The charging dock of a robot vacuum needs a tower that hides its electronics and lets homing beams out. Datum: middle of the dock's front edge on the floor; x across, y back, z up.

- Infrared diodes on a board at z 30, x ±34, y 102 to 128, shine forwards through the tower. A mask in front of them reaches y 99.
- The parked robot's nose is an arc of radius 156 about y −69; don't touch it.
- Stands on the ramp at z 14. Keep within y 139, x ±89 and z 100.
- Two posts from the base, at x ±52, y 103, each have a 6.2 mm socket from z 70 to 72; 2.9 mm screws come up through them.
- Charging socket: M8 thread, facing +x, at y 100, z 22.5.
- A 3 mm lamp shows on top at x 40, y 108.
- Household knocks. 200,000 a year.

The beams have to leave without visible holes, so the hood is injection moulded in black polycarbonate that passes infrared. One part is then both housing and window.

In plan it is a sector of a ring, radius 116 to 156 about y −21. Its hollow front follows the robot's nose with about 2 mm to spare at the corners, and about 8 mm in the middle. The walls are 1.8 mm thick and lean in by 2°, so the deep core releases. The top slopes up toward the back, to about 89 mm.

Two bosses hang from the roof and nest in the posts' sockets at z 70. They place the hood, and the screws from below leave its outside clean.

A threaded socket needs a flat seat, so a small pad stands out on the +x side with an 8.2 mm hole. That hole faces sideways and takes the mould's one slide.

The pad's hollow goes back to y 107, as the socket's 13 mm nut reaches y 106.5, and its outside to y 108.8, for a rear wall of 1.8 mm. If the outside ended at y 107 too, the wall would thin to nothing beside the tower's rounded corner, and from about z 24 to 31 it would be an open slit up to 0.2 mm wide. The ramp's designer is asked to take the recess for the pad back from y 107 to y 109; otherwise the pad lands on the recess's edge and the hood can't sit down.

The model, in build123d:

```python
"""Dock hood."""

import math
from build123d import *

DRAFT = 1
RIB_DRAFT = 0.6
BIG_PILOT = 2.3
BIG_BOSS = 5.8
DOCK_WALL = 1.8
TOWER_CENTRE, TOWER_IN, TOWER_OUT, TOWER_FOOT = -21, 116, 156, 14  # the tower is a sector of a ring
TOWER_SIDE, TOWER_LOW, TOWER_HIGH, TOWER_DRAFT = [(68, 62), (89, 114)], 79, 90, 2
DOCK_POSTS, DOCK_POST_TOP = [(-52, 103), (52, 103)], 70
DOCK_LAMP = (40, 108)
DOCK_JACK_X = 86
DOCK_JACK_Y = 100
DOCK_JACK_Z = 22.5


def outline(*points):
    """A polygon; a third number rounds that corner."""
    if sum(a[0] * b[1] - a[1] * b[0] for a, b in zip(points, points[1:] + points[:1])) < 0:
        points = points[::-1]
    with BuildSketch() as shape:
        Polygon(*[p[:2] for p in points], align=None)
        for x, y, r in (p for p in points if len(p) > 2 and p[2]):
            fillet(shape.vertices().sort_by_distance((x, y, 0))[0], r)
    return shape.sketch


def slab(x0, x1, y0, y1, r=0):
    return outline((x0, y0, r), (x1, y0, r), (x1, y1, r), (x0, y1, r))


def discs(d, *centres):
    with BuildSketch() as shape:
        with Locations(*(centres or [(0, 0)])):
            Circle(d / 2)
    return shape.sketch


def drafted(sketch, start, end, angle=DRAFT, plane=Plane.XY):
    """The sketch drawn from one level of a plane to another, narrowing by the draft on its way."""
    way, solids = math.copysign(1, end - start), []
    for face in sketch.faces():
        solid = Solid.extrude(Pos(0, 0, start) * face, (0, 0, end - start))
        if angle:
            walls = [f for f in solid.faces() if abs(f.normal_at().Z) < 0.01]
            solid = solid.draft(walls, Plane((0, 0, start), z_dir=(0, 0, way)), angle)
        solids.append(plane.location * solid)
    return Part(solids)


def grow(sketch, start, end, angle=DRAFT, plane=Plane.XY, within=None):
    solid = drafted(sketch, start, end, angle, plane)
    add((solid & within if within else solid).solids())


def sink(sketch, start, end, angle=DRAFT, plane=Plane.XY):
    add(drafted(sketch, start, end, angle, plane), mode=Mode.SUBTRACT)


def pilots(d, places, mouth, floor, plane=Plane.XY):
    """Deep holes for thread-forming screws, drafted for their core pins."""
    sink(discs(d + 0.1, *places), mouth, floor, RIB_DRAFT, plane)


def turned(*points, sweep=360, middle=180):
    """A profile of (radius, height) turned about z, evenly to both sides of the angle middle."""
    face = (Rot(0, 0, middle - sweep / 2) * (Plane.XZ * outline(*points))).face()
    return Solid.revolve(face, sweep, Axis.Z)


def tower_outline(inset):
    (x0, y0), (x1, y1) = TOWER_SIDE
    with BuildSketch() as plan:
        add(discs(2 * TOWER_OUT, (0, TOWER_CENTRE)) - discs(2 * TOWER_IN, (0, TOWER_CENTRE)))
        add(outline((-x0, y0), (x0, y0), (x1, y1), (x1, 140), (-x1, 140), (-x1, y1)), mode=Mode.INTERSECT)
        front, rear = plan.vertices().group_by(Axis.Y)
        fillet(front, 6)
        fillet([plan.vertices().sort_by_distance(corner)[0] for corner in rear], 10)
        if inset:
            offset(amount=-inset)
    return plan.sketch


def tower_top(r):
    return TOWER_LOW + (TOWER_HIGH - TOWER_LOW) * (r - TOWER_IN) / (TOWER_OUT - TOWER_IN)


def jack_pad(inset):
    return slab(DOCK_JACK_X - 14 + inset, DOCK_JACK_X - inset, DOCK_JACK_Y - 9.8 + inset, DOCK_JACK_Y + 8.8 - inset, 2.2 - inset)


def tower_body(inset):
    """The tower, or the room inside it."""
    cone = turned((100, 0), (170, 0), *[(r, tower_top(r) - inset) for r in (170, 100)], middle=90, sweep=120)
    with BuildPart() as body:
        grow(tower_outline(inset), TOWER_FOOT, TOWER_HIGH + 2, TOWER_DRAFT, within=Pos(0, TOWER_CENTRE) * cone)
        if not inset:
            fillet(body.faces().sort_by(Axis.Z)[-1].edges(), 2.4)
        grow(jack_pad(inset), TOWER_FOOT, DOCK_JACK_Z + 10 - inset, RIB_DRAFT)
    return body.part


with BuildPart() as hood:
    add(tower_body(0))
    add(tower_body(DOCK_WALL), mode=Mode.SUBTRACT)
    grow(discs(BIG_BOSS + 0.4, *DOCK_POSTS), TOWER_HIGH, DOCK_POST_TOP, RIB_DRAFT, within=tower_body(1))
    pilots(BIG_PILOT, DOCK_POSTS, DOCK_POST_TOP, TOWER_LOW + 2.5)
    sink(discs(3.05, DOCK_LAMP), TOWER_LOW, TOWER_HIGH, 0)
    sink(discs(8.2, (DOCK_JACK_Y, DOCK_JACK_Z)), DOCK_JACK_X - 4, DOCK_JACK_X + 1, 0, Plane.YZ)  # M8 panel socket

result = hood.part
```
